- Cover for the service opening on top of a drone's hub, through which the flight electronics are lifted out. It also carries the satellite receiver's mast and the arming switch.
- Datum: centre of the opening, x right as seen from the drone's front, y aft, mm.
- The opening is 62 wide and 144 long, in a flat plate with M3 nuts at x ±22, y ±80.
- Battery strap slots begin at x ±37.5. The plate ends at about y ±150.
- Mast foot on top: two 2.9 mm screws from below at x ±12, y 0. The receiver weighs 35 g and sits 90 above; a hard landing loads it with about 3 N.
- Arming switch: 7 mm threaded bush at (0, −60).
- The receiver's lead goes down at (−14, 56), with a 9 × 4 plug on it.
- Ash, dust, air to 40 °C; a compass sits above. 10 a year.

The load is a 35 g receiver on a short mast, so a plain 2 mm sheet of phenolic laminate is enough. It is routed in one outline with its holes, and being non-magnetic it leaves the compass alone.

I make it 72 × 174 mm with 12 mm corners. That laps the opening by 5 mm at the sides, where the strap slots leave only 1.5 mm more, and by 15 mm at the ends, where there is room. The four M3 screws therefore sit in the end laps.

Screw holes are 3.4 mm. The switch's hole is 7.2 mm, so the bush passes through and its nut clamps the sheet. The receiver's plug measures almost 10 mm across its corners, so its way through is 12 mm and the lead need not be cut to fit or change the receiver.

The model, in build123d:

```python
"""Hatch. It carries the mast and the arming switch. The electronics come out through its opening"""

from build123d import *

PLATE_T = 2
HATCH_W = 72
HATCH_L = 174
HATCH_SCREWS = (44, 160)
M3_CLEAR = 3.4
FOOT_SCREW_X = 12
SWITCH_AT = (0, -60)
SWITCH_D = 7
GPS_HOLE = (-14, 56)

with BuildPart() as hatch:
    with BuildSketch():
        RectangleRounded(HATCH_W, HATCH_L, 12)
        with Locations(*GridLocations(*HATCH_SCREWS, 2, 2), (-FOOT_SCREW_X, 0), (FOOT_SCREW_X, 0)):
            Circle(M3_CLEAR / 2, mode=Mode.SUBTRACT)
        with Locations(SWITCH_AT):
            Circle(SWITCH_D / 2 + 0.1, mode=Mode.SUBTRACT)
        with Locations(GPS_HOLE):
            Circle(6, mode=Mode.SUBTRACT)  # passes the satellite unit's plug
    extrude(amount=PLATE_T)

result = hatch.part
```
